Under two of the four motors of a tilt-rotor quadcopter this shell, needed 4,000 times a year, closes the pod, clamps it on the tube and carries a landing foot that pushes up with 11 N. From the tube's axis at the craft's middle, x outboard, y along the tube and z up, the 9.96 mm tube ends at y 78. The upper shell's rim is at z 0, with a round head of 15 mm inside radius about (7.5, 99.5), and its M2 thread-forming screws come down to z −5.5 at (±9, 56.8), (−9.3, 76) and (8.5, 76). The foot's shoulder sits at z −7.7. Its 12 x 3 mm tongue, centred at (7.5, 99), has 0.5 mm hooks 5.7 mm above the shoulder at both ends, undercut by 10°, and a 1.6 mm notch at x 9.1. Connectors lie above z 0.5.

The screws must squeeze the tube and not just the two rims, so this shell's rim stops at z −0.4 and leaves a gap. It grips the tube at the neck and on a rib at y 76; a landing puts 11 × 42.7 / 19.7 = 24 N on that rib.

I mould it in glass-filled nylon with 2 mm walls, in a two-plate mould without slides. The screws form their threads in 1.7 mm holes, over about 5 mm. A half-round lip, 14.8 mm in radius, enters the upper shell's head and centres it.

The foot's socket is 5.5 mm deep, with 1.3 mm walls round a 12.2 x 3.2 mm slot. Its ledges fall away at 10°, so a pull draws the hooks further on. A 1.2 mm web crosses the slot at x 9.1, where the tongue has its notch, so the foot fits one way round only.

The model, in CadQuery:

```python
"""Pod bottom A."""

from math import hypot, radians, tan
import cadquery as cq

SWEEP = 7.5  # each rotor stands this far outboard of its tube
ROTOR_Y = 99.5
M2_PILOT = 1.7
BEARING_BORE = 10
TUBE_PLAY = 0.04
TUBE_D = BEARING_BORE - TUBE_PLAY
TUBE_END = 78
DRAFT, SHUT_OFF = 1, 5  # on moulded faces, and where a mould's steel shuts on steel
POD_Y0, POD_WALL, POD_GAP = 53, 2, 0.4
POD_PLAN = [(-7.2, 7.2), (-7.3, 7.6), (-7.6, 8.9), (-8, 11.5), (-8.5, 15.6), (-9, 20.2), (-9.4, 23.4), (-9.5, 24.5)]
POD_STEP = (ROTOR_Y - POD_Y0) / (len(POD_PLAN) - 1)
POD_BELLY = [(6.8, 6.2, 4), (6.9, 6.2, 7), (7.1, 6.3, 12), (7.3, 6.5, 18), (7.3, 6.8, 25), (7.3, 7, 31), (7.3, 7, 35), (7.3, 7, 36)]  # height, edge radius, lean
HEAD_R = POD_PLAN[-1][1] - SWEEP
BELLY_Z = -POD_GAP - POD_BELLY[-1][0]
LOWER_EAR_D = 4.8
LOWER_EAR_H = 5.6
EAR_Y, SADDLE_Y, LOWER_EAR_R = 56.8, 76, 1
SADDLE_T, RIB_DRAFT = 1.2, 0.6  # the saddle's root is about two thirds of the wall
EARS = [(-9, EAR_Y), (9, EAR_Y), (-9.3, SADDLE_Y)]
SUNK_SCREW = (8.5, SADDLE_Y)
POD_SCREWS = [*EARS, SUNK_SCREW]
LIP_T, LIP_H = 1, 1.4
CLAW_Y = ROTOR_Y - 0.5
CLAW_T = 3
TONGUE_L = 12
HOOK_ANGLE = 10
KEY_X, KEY_T, KEY_H = SWEEP + 1.6, 1.2, 3  # a web across the socket lets the claw in one way round only
CLAW_SOCKET_H, CLAW_SOCKET_WALL, CLAW_PLAY = 5.5, 1.3, 0.2


def pod_section(y, x0, x1, height, edge, lean, wall=0.0, spread=(1, 1)):
    """A pod's half across the tube, below the seam. With a wall: the room in it, open past the seam."""
    slope, past = tan(radians(lean)), 1.0 if wall else 0.0
    x0, x1 = x0 + wall * hypot(spread[0], slope), x1 - wall * hypot(spread[1], slope)
    height, edge = height - wall, max(edge - wall, 0.5)
    outline = (
        cq.Workplane(cq.Plane(origin=(0, y, -POD_GAP), xDir=(1, 0, 0), normal=(0, 1, 0)))
        .polyline([(x0 - past * slope, -past), (x1 + past * slope, -past), (x1 - height * slope, height), (x0 + height * slope, height)])
        .close()
    )
    return outline.val().fillet2D(edge, outline.vertices("<Z").vals())


def pod_body(wall=0.0):
    """The neck lofted into the round head; with a wall, the room in it, which begins behind the neck's clamp."""
    sections, last = [], len(POD_PLAN) - 1
    for k, (plan, shape) in enumerate(zip(POD_PLAN, POD_BELLY)):
        spread = [hypot(1, (POD_PLAN[k + 1][i] - POD_PLAN[k - 1][i]) / (2 * POD_STEP)) if 0 < k < last else 1 for i in (0, 1)]
        sections.append(pod_section(POD_Y0 + k * POD_STEP, *plan, *shape, wall, spread))
    neck = cq.Solid.makeLoft(sections[1:] if wall else sections)
    outboard = cq.Solid.makeBox(50, 50, 50, cq.Vector(SWEEP, ROTOR_Y - 25, -25))
    half = cq.Face.makeFromWires(sections[-1]).intersect(outboard).Faces()[0]
    head = cq.Solid.revolve(half, 180, cq.Vector(SWEEP, ROTOR_Y, 0), cq.Vector(SWEEP, ROTOR_Y, 1))
    return cq.Workplane(obj=neck).union(cq.Workplane(obj=head))


def posts(places, d, z0, z1, taper=DRAFT):
    """Drafted round posts, d across at z0."""
    return cq.Workplane("XY", origin=(0, 0, z0)).pushPoints(places).circle(d / 2).extrude(z1 - z0, taper=taper)


def pod_ears():
    """The three ears beside the neck; they end round."""
    return (
        cq.Workplane("XY", origin=(0, 0, -POD_GAP))
        .pushPoints([(x - 1.5 * x / abs(x), y) for x, y in EARS])
        .slot2D(3 + LOWER_EAR_D, LOWER_EAR_D)
        .extrude(-LOWER_EAR_H, taper=DRAFT)
        .faces("<Z")
        .edges()
        .fillet(LOWER_EAR_R)
    )


def pod_skin():
    """A half pod as a solid, with the ears of its screws."""
    neck_end = (  # draft on the neck's end
        cq.Workplane("YZ")
        .polyline([(POD_Y0, -POD_GAP), (POD_Y0 + 0.5, -POD_GAP - 10), (POD_Y0 - 1, -POD_GAP - 10), (POD_Y0 - 1, -POD_GAP)])
        .close()
        .extrude(TUBE_D, both=True)
    )
    return pod_body().union(pod_ears()).cut(neck_end)


def saddle():
    """The rib across the room that grips the tube's end between the outer pair of screws"""
    return cq.Workplane("XY", origin=(0, SADDLE_Y, 2)).rect(2 * HEAD_R, SADDLE_T).extrude(BELLY_Z - 3, taper=-RIB_DRAFT)


def tube_bed():
    """It runs out past the neck, where its end leans from the seam, so that core and cavity shut without rubbing."""
    end, lean = POD_Y0 - 1, TUBE_D * tan(radians(SHUT_OFF))
    shut_off = (
        cq.Workplane("YZ")
        .polyline([(end, 0), (end + lean, TUBE_D), (end - 1, TUBE_D), (end - 1, -TUBE_D), (end + lean, -TUBE_D)])
        .close()
        .extrude(TUBE_D, both=True)
    )
    return cq.Workplane("XZ", origin=(0, end, 0)).circle(TUBE_D / 2).extrude(POD_Y0 - TUBE_END - 2).cut(shut_off)


def pod_lip():
    """A half ring on the bottom that centres the head of the top"""
    r = HEAD_R - POD_WALL - 0.2
    return (
        cq.Workplane("XZ", origin=(SWEEP, ROTOR_Y, 0))
        .polyline([(r - LIP_T - 0.1, -3.5), (r - LIP_T, LIP_H), (r - 0.15, LIP_H), (r, -POD_GAP), (r, -1.5)])
        .close()
        .revolve(180, (0, 0, 0), (0, 1, 0))
    )


def rounded_rect(length, width, r):
    return cq.Sketch().rect(length, width).vertices().fillet(r)


def bottom_room():
    """The room in a pod's bottom, with the pilot holes"""
    socket = (  # the claw's socket
        cq.Workplane("XY", origin=(SWEEP, CLAW_Y, BELLY_Z + CLAW_SOCKET_H))
        .placeSketch(rounded_rect(TONGUE_L + CLAW_PLAY + 2 * CLAW_SOCKET_WALL, CLAW_T + CLAW_PLAY + 2 * CLAW_SOCKET_WALL, CLAW_SOCKET_WALL))
        .extrude(-CLAW_SOCKET_H, taper=-DRAFT)
    )
    room = (
        pod_body(POD_WALL)
        .cut(saddle())
        .cut(posts([SUNK_SCREW], LOWER_EAR_D, 2, BELLY_Z - 1, -DRAFT))
        .cut(posts(EARS[2:], LOWER_EAR_D, 2, BELLY_Z - 1, -DRAFT))
        .cut(socket)
    )
    for s in (1, -1):  # its ledges fall away, so that a pull draws the barbs on
        x, z, run = SWEEP + s * (TONGUE_L / 2 + CLAW_PLAY), BELLY_Z + CLAW_SOCKET_H, 2 * CLAW_SOCKET_WALL
        ledge = (
            cq.Workplane("XZ", origin=(0, CLAW_Y, 0))
            .polyline([(x, z), (x + s * run, z - run * tan(radians(HOOK_ANGLE))), (x + s * run, z + 1), (x, z + 1)])
            .close()
            .extrude(CLAW_T + 1, both=True)
        )
        room = room.union(ledge)
    return room.union(tube_bed()).union(posts(POD_SCREWS, M2_PILOT, 0, BELLY_Z - 1, 0))


def claw_slot():
    key = (
        cq.Workplane("XY", origin=(KEY_X, CLAW_Y, BELLY_Z + CLAW_SOCKET_H - KEY_H))
        .rect(KEY_T, 2 * CLAW_T)
        .extrude(KEY_H + 1, taper=-DRAFT)
    )
    return (
        cq.Workplane("XY", origin=(SWEEP, CLAW_Y, BELLY_Z + CLAW_SOCKET_H + 0.3))
        .placeSketch(rounded_rect(TONGUE_L + CLAW_PLAY, CLAW_T + CLAW_PLAY, 0.2))
        .extrude(-CLAW_SOCKET_H - 1.3, taper=-0.55)
        .cut(key)
    )


result = pod_skin().cut(bottom_room()).cut(claw_slot()).union(pod_lip())
```
